On a microscope, two thin sheet parts turn by hand about a screw: a disc under the stage and a bracket on the arm. The same screw serves both, which makes 40,000 a year. Each sheet is 0.8 mm thick, with a 4.15 mm hole, and lies on a machined face with an M3 hole tapped at least 6.5 mm deep. A curved spring washer, 4.3 x 9 mm, lies on the sheet and must be held at a height of 0.6 mm, where it presses with 13 N. That friction keeps the sheet where it is put. The screw must stay tight while the sheet turns, and a screwdriver must undo it.

The washer's height decides the friction, so it must not depend on how hard the screw is tightened. A 4 mm shoulder, 0.8 + 0.6 = 1.4 mm long, seats on the machined face and fixes the gap. It also serves as the pivot, with 0.15 mm of play in the sheet's hole.

The thread can only let the shoulder seat if it stops short of it. An undercut 1.1 mm long and 2.3 mm in diameter sees to that. The threaded end is 5.5 mm long in all and stays clear of the hole's bottom.

The head is 9 mm across, to cover the washer fully, and 1.8 mm high, with a slot 1 mm wide and 0.9 mm deep.

At 40,000 a year it is cold headed from C10C steel wire, and thread and undercut are rolled; turning would waste most of a 9 mm bar. Nickel, 5 µm thick, keeps off rust.

The part in CadQuery (millimetres):

```python
"""Shoulder screw. Its thread is undercut, so that the shoulder seats."""

import cadquery as cq

NECK_W = 1.1
NECK_DEEP = 0.35
WAVE_GAP = 0.6  # the height at which the head holds the curved washer, pressed down from 0.9
SHEET, STEM_D, STEM_HEAD, STEM_L, SCREW_SLOT = 0.8, 4, (9, 1.8), 5.5, (1, 0.9)  # disc and bracket turn on this screw


def section(*corners):
    """A half section in the xz plane, from (radius, height) corners."""
    return cq.Workplane("XZ").polyline(corners).close()


def slotted_screw(head, shank, slot):
    """A headed screw: its head (diameter, height) stands on z = 0, the shank's corners run down to the tip."""
    screw = section(
        (0, head[1]), (head[0] / 2 - 0.5, head[1]), (head[0] / 2, head[1] - 0.5), (head[0] / 2, 0), *shank
    ).revolve(360, (0, 0), (0, 1))
    cutter = (
        cq.Workplane("XY", origin=(0, 0, head[1] - slot[1]))
        .rect(2 * head[0], slot[0])
        .extrude(slot[1])
    )
    return screw.cut(cutter)


grip = SHEET + WAVE_GAP
tip = -grip - STEM_L
thread_r = 1.5

shank = [
    (STEM_D / 2, 0),
    (STEM_D / 2, -grip),
    (thread_r - NECK_DEEP, -grip),
    (thread_r - NECK_DEEP, -grip - NECK_W),
    (thread_r, -grip - NECK_W),
    (thread_r, tip),
    (0, tip),
]

result = slotted_screw(STEM_HEAD, shank, SCREW_SLOT)
```
